A robot figure turns on top of a drum. This part closes the drum round it and carries the stop button.

Datum: the drum's axis, 11 mm above the upper deck; angles from x.
- Drum: inside radius 72, outside 74, top edge at z = 20. A felt band outside it reaches radius 77 and z = 22.
- Deck threads, M3: three on radius 33 about (0, −10), at 90°, 200° and 340°; two on radius 64 about the datum, at 99° and 131°.
- The figure turns about (0, −10) on a 42 mm hub, which passes through this part. The hub's 47 mm gear lies just below, its top at z = −2.5, and must lift out with this part in place. The figure's 83 mm sleeve ends at z = 1. A second gear beneath reaches z = −3.
- Stop button: 16 mm thread, at radius 77 and 115°, seated at z = 48, with a 19 mm ring nut below. Its lead runs down and inward.
- A blow on the button: 80 N sideways, 15 mm above its seat.
- Visible; 10 a year.

The blow decides the shape. From the button to the deck is 15 + 48 + 11 = 74 mm, so 80 N makes 5.9 N m, too much for a thin floor. Two ribs, 4 mm thick and 20 mm apart, carry it from the button's pod to two feet on the deck. The foot screws stand 8.5 mm from the feet's inner edge, so each takes about 350 N. The lead passes between the feet.

The pod is 28 mm across with a 24 mm bore, wide enough for the ring nut and its key, and a 3 mm top. Its outer half overhangs the drum and clears the band.

The floor is 2 mm thick, 1 mm above the lower gear and 1 below the sleeve. A 50 mm hole lets the figure's gear lift out with 1.5 mm all round. Three 8 mm bosses reach the deck, and a lip covers the drum's edge. Floor, pod, ribs and bosses in one piece would need an elaborate mould, so it is sintered nylon, painted.

CAD program (build123d, mm):

```python
"""Top tray."""

from math import cos, radians, sin
from build123d import *

DRUM_R = 74
DRUM_WALL = 2
DRUM_TOP = 100
DRUM_IN = DRUM_R - DRUM_WALL
TRAY_FLOOR, TRAY_FLOOR_T, TRAY_WALL, TRAY_LIP, TRAY_HOLE = 78, 2, 1.5, 1.6, 50
TRAY_BOSS_R, TRAY_BOSS_D, TRAY_ANGLES = 33, 8, (90, 200, 340)
PRINT_PLAY = 0.3
DECK_T = 3
UPPER_DECK = 64
UPPER_TOP = UPPER_DECK + DECK_T
FIGURE_Y = -10
STOP_R = 77
STOP_ANGLE = 115
STOP_Z = 126
STOP_D = 16
STOP_BOSS_D, STOP_BOSS_WALL, STOP_PANEL_T, STOP_RING_D = 28, 2, 3, 19
STOP_RIB_GAP, STOP_RIB_T, STOP_TOE_R, STOP_FOOT_W, STOP_SCREW_R, STOP_SCREW_ANGLE = 20, 4, 53, 12, 64, 16  # two ribs carry a blow on the button down to the upper deck
CLEAR = {2: 2.4, 2.5: 2.9, 3: 3.4, 4: 4.5, 5: 5.5, 8: 9}
UP, DOWN = (Align.CENTER, Align.CENTER, Align.MIN), (Align.CENTER, Align.CENTER, Align.MAX)
Z = Vector(0, 0, 1)
SIDES = (-1, 1)


def polar(r, angle, centre=(0, 0)):
    return (centre[0] + r * cos(radians(angle)), centre[1] + r * sin(radians(angle)))


def drill(d, depth):
    """A hole down from each current place."""
    Cylinder(d / 2, depth, align=DOWN, mode=Mode.SUBTRACT)


def rims(part, z, *diameters):
    """The round edges about the z axis at that height."""
    return [e for e in part.edges().filter_by(GeomType.CIRCLE) if (e.arc_center - Z * z).length < 1e-4 and any(abs(2 * e.radius - d) < 1e-4 for d in diameters)]


STOP_AT = polar(STOP_R, STOP_ANGLE)
TRAY_BOSSES = [polar(TRAY_BOSS_R, a, (0, FIGURE_Y)) for a in TRAY_ANGLES]
TRAY_SCREWS = TRAY_BOSSES + [polar(STOP_SCREW_R, STOP_ANGLE + s * STOP_SCREW_ANGLE) for s in SIDES]

outside, depth, boss = DRUM_IN - PRINT_PLAY, DRUM_TOP - TRAY_FLOOR, STOP_Z - TRAY_FLOOR + TRAY_FLOOR_T
leg, radial = TRAY_FLOOR - UPPER_TOP, Plane.XZ.rotated((0, 0, STOP_ANGLE))
with BuildPart() as tray:
    with BuildSketch(Plane.XZ):
        Polygon((0, -TRAY_FLOOR_T), (outside, -TRAY_FLOOR_T), (outside, depth - TRAY_LIP), (DRUM_R - 0.1, depth - TRAY_LIP), (DRUM_R - 0.1, depth),
                (outside - TRAY_WALL, depth), (outside - TRAY_WALL, 0), (0, 0), align=None)
    revolve(axis=Axis.Z)
    fillet(rims(tray, depth, 2 * (outside - TRAY_WALL)), 1)
    chamfer(rims(tray, -TRAY_FLOOR_T, 2 * outside), 0.6)
    with Locations(TRAY_BOSSES):
        Cylinder(TRAY_BOSS_D / 2, leg, align=DOWN)
    for s in SIDES:  # the pod's ribs and their feet; the button's lead runs between them
        with BuildSketch(radial.offset(s * STOP_RIB_GAP / 2)):
            Polygon((STOP_TOE_R, 0), (STOP_R, 0), (STOP_R, STOP_Z - TRAY_FLOOR), (STOP_R - STOP_RING_D / 2, STOP_Z - TRAY_FLOOR), align=None)
        extrude(amount=s * STOP_RIB_T)
        with BuildSketch(radial.offset(s * STOP_RIB_GAP / 2)):
            with Locations((STOP_TOE_R, -leg)):
                Rectangle(STOP_R - STOP_TOE_R, leg, align=Align.MIN)
        extrude(amount=s * STOP_FOOT_W)
    with Locations(TRAY_SCREWS):
        drill(CLEAR[3], leg)
    with Locations((0, FIGURE_Y)):
        drill(TRAY_HOLE, TRAY_FLOOR_T)
    with Locations((*STOP_AT, -TRAY_FLOOR_T)):  # the stop button's pod
        Cylinder(STOP_BOSS_D / 2, boss, align=UP)
        Cylinder(STOP_BOSS_D / 2 - STOP_BOSS_WALL, boss - STOP_PANEL_T, align=UP, mode=Mode.SUBTRACT)
        Hole((STOP_D + PRINT_PLAY) / 2)
    with BuildSketch(Plane.XZ):  # its outer half overhangs the drum and the band
        Polygon((outside, -leg), (2 * DRUM_R, -leg), (2 * DRUM_R, depth + PRINT_PLAY), (DRUM_R - 0.1, depth + PRINT_PLAY), (DRUM_R - 0.1, depth - TRAY_LIP), (outside, depth - TRAY_LIP), align=None)
    revolve(axis=Axis.Z, mode=Mode.SUBTRACT)

result = tray.part
```
